When not in use, a teaching pendant hangs from a peg on a machine column, leaning so that its screen can be read. The rest steadies its lower half. Datum: the column's front face and centre line, at the column's foot; distances ahead, right and up.

- Column: M4 threads on the centre line, 144 and 160 mm up.
- Pendant: its back leans 11° from upright, top toward the column. The back's lower end is 45 mm ahead and 10 mm up; its middle is 5 mm left of the centre line.
- Grip: 84 mm wide over the lowest 125 mm, 28 mm thick.
- Removal: lift 6.5 mm, then pull forward.
- Weight: 0.4 kg, carried by the peg. The rest takes the lean and sideways knocks.
- A work table passes 54 mm left of the centre line.
- Hands touch it daily. 200 a year.

The peg carries the weight, so the rest needs no floor, only a back and two sides. That also leaves the pendant free to lift and come forward.

I make it from 1.5 mm DC01, laser cut, bent, tumbled and powder coated. A strip 28 mm wide screws to the column, turns forward at 128 mm and then bends down to the pendant's 11° lean. There it widens into a cradle 78 mm long, which lies flat against the grip.

The cradle is 85 mm wide inside, 0.5 mm clear of the grip on each side. Its lips stand 14 mm high, half the pendant's thickness: they stop it swinging yet leave the front half free to grasp.

The left lip ends 49 mm from the centre line, so the table passes with about 5 mm to spare. Tumbling comes before coating because the lips' edges meet the operator's fingers. It does not make their corners safe: it only takes off the burr, and a square corner in 1.5 mm sheet would still stand where the hand closes on the grip. So the four free corners of the lips are cut to a 5 mm radius in the blank.

The model, in FreeCAD:

```python
"""Pendant rest. A cradle for the pendant's grip, with a lip at each side; y = 0 is the column's face."""

import math
import FreeCAD as App
import Part
from FreeCAD import Vector

CLEAR = {3: 3.4, 4: 4.5, 5: 5.5, 6: 6.6, 8: 9}
SHEET = 1.5


def grid(xs, ys):
    return [(x, y) for x in xs for y in ys]


TOP_Z = 135
STANDOFF_H = 8
DECK_Z = TOP_Z - SHEET - STANDOFF_H

BEAM_Y = 350
COLUMN_X = 291
COLUMN_Y = 59
COLUMN_D = 112
PENDANT_AT, PENDANT_LEAN = (286, 308, 135.5), 11
PENDANT_GRIP_W = 84
REST_Z, REST_SCREWS = 128, grid((0,), (144, 160))  # up the column
CRADLE_YS, CRADLE_LIP, CRADLE_PLAY = (28, 106), 14, 0.5  # along the pendant
CRADLE_CORNER = 5  # radius of the lips' free corners, where the hand closes
PENDANT = App.Placement(Vector(*PENDANT_AT), App.Rotation(Vector(1, 0, 0), 90 - PENDANT_LEAN))
RIGHT_COLUMN = App.Placement(Vector(COLUMN_X, BEAM_Y + COLUMN_Y, DECK_Z), App.Rotation())


def outline(points):
    """A polygon; a point's third number rounds its corner."""
    corners = []
    for i, point in enumerate(points):
        p = Vector(point[0], point[1], 0)
        if len(point) == 2:
            corners.append((p, None, p))
            continue
        radius = point[2]
        before, after = points[i - 1], points[(i + 1) % len(points)]
        a = (Vector(before[0], before[1], 0) - p).normalize()
        b = (Vector(after[0], after[1], 0) - p).normalize()
        angle = a.getAngle(b) / 2
        reach = radius / math.tan(angle)
        middle = p + (a + b).normalize() * (radius / math.sin(angle) - radius)
        corners.append((p + a * reach, middle, p + b * reach))
    edges = []
    for i, (start, middle, end) in enumerate(corners):
        edges.append(Part.LineSegment(corners[i - 1][2], start).toShape())
        if middle is not None:
            edges.append(Part.Arc(start, middle, end).toShape())
    return Part.Face(Part.Wire(edges))


def bent(points, t):
    """The section of a bent sheet: points run along one face, with the metal on their left."""
    line = [Vector(x, y, 0) for x, y in points]
    normals = [Vector(0, 0, 1).cross(b - a).normalize() for a, b in zip(line, line[1:])]
    near, far = [], []
    for p, a, b in zip(line, normals[:1] + normals, normals + normals[-1:]):
        q, turn = p + (a + b) * (t / (1 + a.dot(b))), a.cross(b).z
        if abs(turn) > 1e-9:
            near.append((p.x, p.y, t + t * (turn > 0)))
            far.append((q.x, q.y, t + t * (turn < 0)))
        else:
            near.append((p.x, p.y))
            far.append((q.x, q.y))
    return outline(near + far[::-1])


column_face = RIGHT_COLUMN * App.Placement(Vector(0, -COLUMN_D / 2, 0), App.Rotation())
back, half = column_face.inverse() * PENDANT, PENDANT_GRIP_W / 2 + CRADLE_PLAY


def lean(z):
    return (back.Base.y + (z - back.Base.z) * math.tan(math.radians(PENDANT_LEAN)), z)


section = bent([(-SHEET, REST_SCREWS[1][1] + 8), (-SHEET, REST_Z), lean(REST_Z), lean(REST_Z - 22)], SHEET)
side = App.Placement(Vector(-14, 0, 0), App.Rotation(Vector(0, 1, 0), Vector(0, 0, 1), Vector(1, 0, 0)))
hanger = section.extrude(Vector(0, 0, 28)).transformed(side.toMatrix())

section = bent([(half, CRADLE_LIP), (half, 0), (-half, 0), (-half, CRADLE_LIP)], SHEET)
top = back * App.Placement(Vector(0, CRADLE_YS[1], 0), App.Rotation(Vector(1, 0, 0), 90))
cradle = section.extrude(Vector(0, 0, CRADLE_YS[1] - CRADLE_YS[0])).transformed(top.toMatrix())

rest = hanger.fuse(cradle).removeSplitter()

along_x = [e for e in rest.Edges if isinstance(e.Curve, Part.Line) and abs(e.Curve.Direction.x) > 0.999]
corners = sorted(along_x, key=lambda e: e.Length)[:4]  # the shortest edges along x are the lips' corners
rest = rest.makeFillet(CRADLE_CORNER, corners)

for x, z in REST_SCREWS:
    rest = rest.cut(Part.makeCylinder(CLEAR[4] / 2, SHEET + 2, Vector(x, 1, z), Vector(0, -1, 0)))

result = rest
Part.show(result)
```
